Please design the backing for a soft safety bumper, one at each end of an 86 kg robot; 400 a year.

Take the robot's centre line and the ground as datum. The bumper's back is 45 high, centred 158 above the ground. It runs straight across to 170 each side, then turns back by 45° with sharp mitres until it is 231 out. A contact strip inside it must be backed over the same line, and its 3 mm lead leaves at 158 high, 30 to one side.

Above lies the frame's aluminium sill plate, underside at 181, which overhangs the bumper's back by 6 to 7. That plate is the only thing to hang from.

Worst case: the robot pushes against a post with all its grip, 650 N, spread over 100 mm of bumper. It works outdoors, in rain and road dirt.

Bumper and strip both need a continuous flat face to be glued to, so one strip of 5052 follows their line. It is laser-cut and takes two 45° bends, which no tool has to be made for, and it welds to the sill plate.

The strip runs from 135.5 up to the plate's underside at 181: the full back of the bumper, with its top edge as the weld line. It hangs from that edge, so the push bends it there. The lever is 181 − 158 = 23 mm, and 650 × 23 / (100 × 4² / 6) = 56 MPa at 4 mm thickness. At 3 mm it would be 100 MPa, too much beside a weld in this alloy.

With a square top edge, the weld would fall short of this. The bumper's back ends 0.5 mm under the plate, so no bead fits in front, and the push would pull open the root of a fillet laid from behind: with legs of 4 its throat is 2.8, and 650 × 23 / (100 × 2.8² / 6) = 114 MPa. So the top edge has a bevel of 3 × 45° along its rear side, milled on the flat blank before it is bent, and is welded from there right through the 4 mm, with the root dressed flush in front. Then the 56 MPa hold.

The outside of each bend has a radius of 8. Under the bumper's sharp mitre that leaves a gap of 0.7 mm, which the glue fills. One 8 mm hole passes the lead.

CAD program (CadQuery, mm):

```python
"""Bumper carrier."""

import math
import cadquery as cq

SILL_Z = 186
SILL_T = 5
SILL_X = 231
CORNER_X = 170
BUMPER_Y = -187
BUMPER_Z = 158
BUMPER_H = 45
CARRIER_T = 4
BEND_R = 4
WELD_BEVEL = 3  # behind the top edge, which is welded right through from there


def mirrored(half):
    return half + [(-x, y) for x, y in half[::-1]]


def bumper_line(end, out=0):
    """Across the nose and round both corners to x = end, so far out from the carrier's face."""
    x, y = CORNER_X + out * math.tan(math.pi / 8), BUMPER_Y - out
    return mirrored([(end, y + end - x), (x, y)])


bottom = BUMPER_Z - BUMPER_H / 2
outside = bumper_line(SILL_X)
inside = bumper_line(SILL_X - CARRIER_T / math.sqrt(2), -CARRIER_T)

carrier = (
    cq.Workplane("XY", origin=(0, 0, bottom))
    .polyline(outside + inside[::-1])
    .close()
    .extrude(SILL_Z - SILL_T - bottom)
)
carrier = carrier.edges("|Z and <Y").fillet(BEND_R + CARRIER_T)
carrier = (
    carrier.edges("|Z")
    .filter(lambda e: abs(e.Center().y - (BUMPER_Y + CARRIER_T)) < 0.01)
    .fillet(BEND_R)
)
carrier = carrier.edges("|X and >Z").edges(">Y").chamfer(WELD_BEVEL)  # it runs on round both bends
carrier = carrier.cut(
    cq.Workplane("XZ", origin=(30, BUMPER_Y, BUMPER_Z)).circle(8 / 2).extrude(-CARRIER_T)
)

result = carrier
```
